We need the floor of the equipment bay along one side of a tracked demolition machine, 30 a year. Measure x from mid-length and y outward from the hull side's outer face.

The bay ends at the side panel, y = 195.2, and at the end walls, x = ±687.6. All of them are steel and are joined to this floor. Two deck ribs, 25.4 thick, stand on it at x = ±260.

It carries, on M6 screws or studs:
- an oil cooler, 10.5 kg: x = -672 and -356, y = 85 and 145
- a valve driver box, about 1 kg: x = ±110, y = 37 and 127
- a switch cabinet, about 10 kg: x = 329 and 665, y = 40 and 120

The rubber track runs 24 mm below the floor's underside and throws up wet grit. The breaker shakes everything. There is no room for a spanner underneath.

The floor is one flat plate, 1,375 × 195 × 6.35 mm, in S355 so that it welds to hull, walls, ribs and panel. It fills the bay from wall to wall and keeps the track's grit out of the equipment.

Nobody can hold a nut above the track, so the twelve fixing holes are tapped M6 in the plate itself. At 6.35 mm the thread is about one screw diameter long, enough for a 10 kg unit on four screws. Thinner sheet would need weld nuts.

Laser cutting gives the outline and the hole positions in one go, then the holes are tapped. There are no bends, because the welded edges on all four sides stiffen the plate. It is painted together with the hull.

CAD program (FreeCAD, mm):

```python
"""Near shelf.

Here y = 0 is the machine's centreline and the bay lies toward -y: the hull side's outer face is at y = -190,
and a place that the brief puts at y is at -190 - y. x is the brief's, and z = 0 is the underside.
"""

import FreeCAD as App
import Part
from FreeCAD import Vector

T3 = 3.04
T5 = 4.76
T6 = 6.35
LENGTH, WIDTH = 1394, 780
HULL_OUT = 190
PANEL_IN, WALL_OUT = WIDTH / 2 - T5, LENGTH / 2 - T3
WALL_IN = WALL_OUT - T6
COOLER_AT, COOLER_FEET = (-514, -335), [(x, y) for x in (-158, 158) for y in (0, 60)]
CABINET_AT = (497, -270)
CABINET_FEET = [(x, y) for x in (-168, 168) for y in (-40, 40)]
BOX_AT = (0, -272)
BOX_FEET = [(x, y) for x in (-110, 110) for y in (-45, 45)]


def moved(spots, by):
    return [(x + by[0], y + by[1]) for x, y in spots]


def holes(d, spots):
    return [Part.makeCylinder(d / 2, T6 + 2, Vector(x, y, -1)) for x, y in spots]


tapped = moved(COOLER_FEET, COOLER_AT) + moved(BOX_FEET, BOX_AT) + moved(CABINET_FEET, CABINET_AT)

piece = Part.makeBox(2 * WALL_IN, PANEL_IN - HULL_OUT, T6, Vector(-WALL_IN, -PANEL_IN, 0))
piece = piece.cut(holes(6, tapped))

result = piece
Part.show(result)
```
